Leads leave the sealed nose compartment of a spraying drone through a notch in its 3.2 mm back wall, and this part has to close that notch. The notch is open at the top, 28 mm deep, 21.0 mm wide at its floor and 21.6 mm at its mouth; the cover's foam gasket later closes the mouth. Up to six leads pass in a bundle about 12 mm across, centred 10.5 mm above the notch floor. They are already laid and fitted with plugs when the seal goes in, and any gap left round them is filled with silicone. The machine is hosed down, so spray must stay out. Each drone has two such notches, which makes 6,000 a year.

The leads already carry their plugs, so a closed ring can't be threaded over them. The seal is therefore a flat plug with a 15 mm hole and a slit from the hole down to its bottom edge. It is opened at the slit, put over the bundle from above and pushed down into the notch.

The outline follows the notch but is 0.5 mm wider all the way up: 21.5 mm at the bottom and 22.1 mm at the top. It is 28 mm high, so its top edge lies level with the mouth, where the gasket presses on it. The hole leaves about 1.5 mm round the bundle for silicone, and still about 1.2 mm at the sides once the notch squeezes it. Only 3 mm of rubber lies under the hole, which keeps the slit short.

EPDM stands water and weather and is soft enough to open by hand. At 3 mm thick the seal fits within the wall. A flat shape of one thickness is cut from sheet on a steel-rule die. Die-cut rubber can come out some 0.4 mm narrow, and a seal of the notch's own size would then sit loose and let spray past its sides. With the extra 0.5 mm even the narrowest seal is 0.1 mm wider than the notch, which grips it while the silicone sets. A steel rule parts rubber without taking any out, so it can't cut a slit that has a width. The slit is therefore a plain cut, drawn as a hairline of 0.02 mm, and the squeeze keeps it shut.

CAD program (CadQuery, mm):

```python
"""Front cable seal."""

import math
import cadquery as cq

DRAFT = 0.6  # degrees, on every moulded wall
LEAN = math.tan(math.radians(DRAFT))
FLOOR = 415
NOSE_TOP = 443
NOTCH_WIDTH = 21
CABLE_Z = 425
SEAL_BORE = 15
SEAL_SLIT = 0.02  # a hairline that stands for a plain cut: one steel rule, which takes no rubber out
SEAL_SQUEEZE = 0.5  # wider than the notch, as die-cut rubber can come out 0.4 narrow


def across(half):
    """The whole outline of a right half."""
    return [*half, *[(-u, v) for u, v in reversed(half) if u]]


top = NOSE_TOP

height = top - FLOOR
half = (NOTCH_WIDTH + SEAL_SQUEEZE) / 2
seal = (
    cq.Workplane("XY")
    .polyline(across([(half, 0), (half + height * LEAN, height)]))
    .close()
    .extrude(3)
    .cut(cq.Workplane("XY").center(0, CABLE_Z - FLOOR + 0.5).circle(SEAL_BORE / 2).extrude(3))
    .cut(cq.Workplane("XY").rect(SEAL_SLIT, SEAL_BORE).extrude(3))
)

result = seal
```
